Beside a welding table, a boom of 45 mm square tube carries the operator's control pendant and can be swung a few degrees about an upright M8 bolt. This part holds the boom on the table's steel side rail, whose vertical face lies 37 mm inboard of the bolt and spans from 3 to 48 mm above the boom's mid-height; a 1.5 mm side panel covers that face, with a window for this part, 101 mm long and 56 mm high, centred on the bolt; the boom runs along the table, 11° outward, and its tail ends 45 mm behind the bolt. People lean on the pendant with up to 200 N, 250 mm from the bolt, and the boom must stay where it is put; 120 are needed a year.

The boom needs support above and below plus friction, which a U of 5 mm S235 gives: laser-cut, bent twice, and welded by its back to the rail. The cheeks stand 46 mm apart. At 45 mm, the tube's own size, they would be too tight to slide the boom in: four coats of paint take about 0.3 mm, and the scatter of two bends up to 0.5 mm more. The bolt then draws them tight on the tube and friction holds the swing. Closing them takes about 5 kN, at which they yield a little, and an M8 bolt of class 8.8 can pull 16 kN. The part is 56 mm high, as high as the panel's window, but only the first 1.5 mm of its back lies in there, where the bends' outer radius of 10 mm leaves it under 47 mm high. The cheeks are 100 mm long along the table. A lean of 200 N then bears on the lower cheek's front end, 50 mm ahead of the bolt, and lifts the tail, 45 mm behind it, against the upper cheek. That puts 200 N x 295 mm / 95 mm = 621 N on the front end, and 621 x 32 mm on half a cheek's width gives 95 MPa. The 9 mm hole lies 37 mm from the back, which leaves the boom's tail just over 1 mm of room at 11° and stops it at about 13°. Between the upper bend and the rail's rounded corner, only 10.5 mm of the back's height lies flat on the rail, so the weld there carries everything.

The part in CadQuery (millimetres):

```python
"""Pendant clevis. Its bolt draws both cheeks tight on the boom."""

import cadquery as cq

CLEAR = {2: 2.4, 3: 3.4, 4: 4.5, 5: 5.5, 6: 6.6, 8: 9, 10: 11, 12: 13.5}
TABLE = dict(half=617, tube=(45, 3))
BOOM = dict(pivot=(654, -415, 612), clevis=(50, 100), t=5, play=1)  # play between the cheeks, for paint and the bends' scatter


def block(x, length, width, height, r):
    """Block from x onwards, its two back edges rounded."""
    return (
        cq.Workplane("XY", origin=(x, 0, 0))
        .box(length, width, height, centered=(False, True, True))
        .edges("|Y and <X")
        .fillet(r)
    )


t = BOOM["t"]
back, half = TABLE["half"] - BOOM["pivot"][0], (TABLE["tube"][0] + BOOM["play"]) / 2 + t
length, width = BOOM["clevis"]

# Bent sheet: the inner radius is one thickness.
outside = block(back, length, width, 2 * half, 2 * t)
inside = block(back + t, length, width + 2, 2 * (half - t), t)
bolt = cq.Workplane("XY").circle(CLEAR[8] / 2).extrude(half, both=True)

result = outside.cut(inside).cut(bolt)
```
